We need the cover over the thumbnail of a haptic glove, 100 a year. It holds down an air ribbon and its cradle, and carries a tracking coil. Take z toward the thumb's tip and y outward from the nail. The cradle's top lies at y 19.7, 14.6 mm wide, from z 1.2 to z 12.2. In it lies a soft jacket 10.8 × 3.6 mm, centred at y 17.85, which leaves rearward and bends up and away. The jacket needs a light grip just behind a block on its tubes, which begins at z 6.8. The thimble below offers two seats at x ±7.1, y 15.7, z 15, for 1.6 mm screws with 3.2 mm heads. The coil, 5 × 3.5 × 6 mm, hangs at z 28.8 with its top at y 19.7. No metal may be used.

A non-metallic part in these numbers suits printing in tough resin, legs down, so that the visible top is free of supports.

The cap is a 2 mm plate, 17 mm wide, lying on the cradle. Two legs of 4 × 5 mm reach 4 mm down to the thimble's seats, so the screws clamp leg on seat and don't crush the ribbon. Their 3.6 mm counterbores, 1.3 mm deep, sink the heads, 1.3 mm high, flush with the top, but don't enclose them at the sides: they reach x ±8.9 and break out of the plate's edges at ±8.5, where each head shows by 0.2 mm. It stays within the legs, which stand out to ±9.1. Under the rear a pad comes down to y 19.55. The jacket's top would stand at 19.65, so the pad presses it lightly and makes it bend outside the cradle.

Behind the pad the plate curls up through 40°, so the ribbon leaves over a curve and not an edge. The front is round and ends at z 33, which covers the coil's front corners by 0.8 mm.

CAD program (CadQuery, mm):

```python
"""Thumb cap."""

import math

import cadquery as cq

HEADER_Z = (6.8, 12.2)
RIBBON_Y = 17.85
COLLAR_Y = (13.4, 19.7)
CAP_T, CAP_W, CAP_FLARE, CAP_REAR, CAP_SCREW, CAP_SEAT = 2, 17, 40, 2.8, (7.1, 15), 15.7
RIBBON = (10.8, 3.6)
RIBBON_GRIP = 0.2


def level(y):
    """A workplane at this y, whose coordinates are x and z; positive amounts go toward -y."""
    return cq.Workplane("XZ", origin=(0, y, 0))


def flare(r, angle):
    """A point (y, z) of the flare, at this radius and angle from the plate's end."""
    a = math.radians(angle)
    return top - CAP_T / 2 + 8 - r * math.cos(a), CAP_REAR - r * math.sin(a)


tip = 33

x, z = CAP_SCREW
top = COLLAR_Y[1] + CAP_T
r_in, r_out = 8 - CAP_T / 2, 8 + CAP_T / 2

cap = (
    cq.Workplane("YZ")
    .moveTo(top, tip)
    .lineTo(top, CAP_REAR)
    .threePointArc(flare(r_in, CAP_FLARE / 2), flare(r_in, CAP_FLARE))
    .lineTo(*flare(r_out, CAP_FLARE))
    .threePointArc(flare(r_out, CAP_FLARE / 2), flare(r_out, 0))
    .lineTo(COLLAR_Y[1], tip)
    .close()
    .extrude(CAP_W / 2, both=True)
)
cap = cap.intersect(level(2 * top).slot2D(2 * tip, CAP_W, 90).extrude(2 * top))

seats = (
    level(COLLAR_Y[1])
    .pushPoints([(-x, z), (x, z)])
    .rect(4, 5)
    .extrude(COLLAR_Y[1] - CAP_SEAT)
    .edges("|Y")
    .fillet(1)
)
cap = cap.union(seats)

# bears on the ribbon's jacket, so that it bends outside the collar
rib_y = RIBBON_Y + (RIBBON[1] - RIBBON_GRIP) / 2
rib = cq.Workplane("XY", origin=(-RIBBON[0] / 2, rib_y, CAP_REAR)).box(
    RIBBON[0], top - rib_y, HEADER_Z[0] - 0.2 - CAP_REAR, centered=False
)
cap = cap.union(rib)

cap = (
    cap.copyWorkplane(cq.Workplane("ZX", origin=(0, top, 0)))
    .pushPoints([(z, -x), (z, x)])
    .cboreHole(1.8, 3.6, 1.3)
)

result = cap
```
